A wall printer has two driven axles. Each carries track wheels inside the base and a floor wheel outside at each end. Distances are from the axle's middle.

- Bearings of bore 20 sit at 232 on one side and 228 on the other.
- Between them, also bore 20, are track wheels at 125 on the first side and 191 on the other, and belt pulleys at 192 on the first side and, on one axle, also at 135 on the other. Wheels, pulleys and bearings are each locked by a set screw, M4 to M6, all in one line.
- The base's outer faces lie at 253 and 252.
- Floor wheels have a bore of 15, 39 long, a 5 × 5 × 25 key, and an M6 × 16 end screw on a washer 3 thick. They must clear the base. The tyre's middle is 26.5 out from the wheel's inner face.

A door sill can knock a tyre with 600 N. Parts must slide on by hand. 400 axles a year.

One bar does it all: C45 bright bar, body ground to 19.96 mm so that bore-20 parts slide on, and a 14.96 mm journal turned at each end.

The shoulders stand at 257 from the middle, which holds the floor wheels at least 4 mm off the base. Each journal is 38 long, 1 mm shorter than the wheel's bore, so the end screw clamps the wheel against the shoulder and not the washer against the axle. The M6 thread is 14 deep. The keyseat is 3 deep and centred 17 from the shoulder.

A single flat, about 1 mm deep, runs the length of the body. It keeps all set screws in line and lets each part be shifted along, and their burrs don't jam the bores.

The sill knock gives 600 × 26.5 = 16 N m at the shoulder. On a 15 mm journal that is 48 MPa, and keyseat and bearing seat see about as much, far below C45's yield. Blackening is enough indoors.

CAD program (CadQuery, mm):

```python
"""Axle. Bright bar with a keyed journal at each end, and a flat along it for the set screws"""

import cadquery as cq

PITCH = {3: 0.5, 4: 0.7, 5: 0.8, 6: 1, 8: 1.25}
TAP_DRILL = {3: 2.5, 4: 3.3, 5: 4.2, 6: 5, 8: 6.8}
AXLE_D = 20
AXLE_PLAY = 0.04
JOURNAL_D, JOURNAL_L, AXLE_SHOULDER, AXLE_FLAT = 15, 38, 257, 9
KEY_W, KEY_L, KEY_DEEP, KEY_AT = 5, 25, 3, AXLE_SHOULDER + 17  # DIN 6885 key
AXLE_THREAD = (6, 14)


def blind_thread(body, face, d, depth):
    """Tapped to a depth, and drilled three pitches further."""
    return body.faces(face).workplane().cboreHole(TAP_DRILL[d], d, depth, depth + 3 * PITCH[d])


r, journal, end = (AXLE_D - AXLE_PLAY) / 2, (JOURNAL_D - AXLE_PLAY) / 2, AXLE_SHOULDER + JOURNAL_L
half = [(0, end), (journal - 1, end), (journal, end - 1), (journal, AXLE_SHOULDER), (r - 0.5, AXLE_SHOULDER), (r, AXLE_SHOULDER - 0.5)]
axle = (
    cq.Workplane("XZ")
    .polyline(half + [(x, -z) for x, z in half[::-1]])
    .close()
    .revolve(360, (0, 0), (0, 1))
)
for face in (">Z", "<Z"):
    axle = blind_thread(axle, face, *AXLE_THREAD)

keyways = (
    cq.Workplane("YZ", origin=(JOURNAL_D / 2 - KEY_DEEP, 0, 0))
    .pushPoints([(0, -KEY_AT), (0, KEY_AT)])
    .slot2D(KEY_L, KEY_W, 90)
    .extrude(KEY_DEEP)
)
flat = cq.Workplane("XY", origin=(AXLE_FLAT, 0, 0)).box(r, 2 * r, 2 * end, centered=(False, True, True))

result = axle.cut(keyways).cut(flat)
```
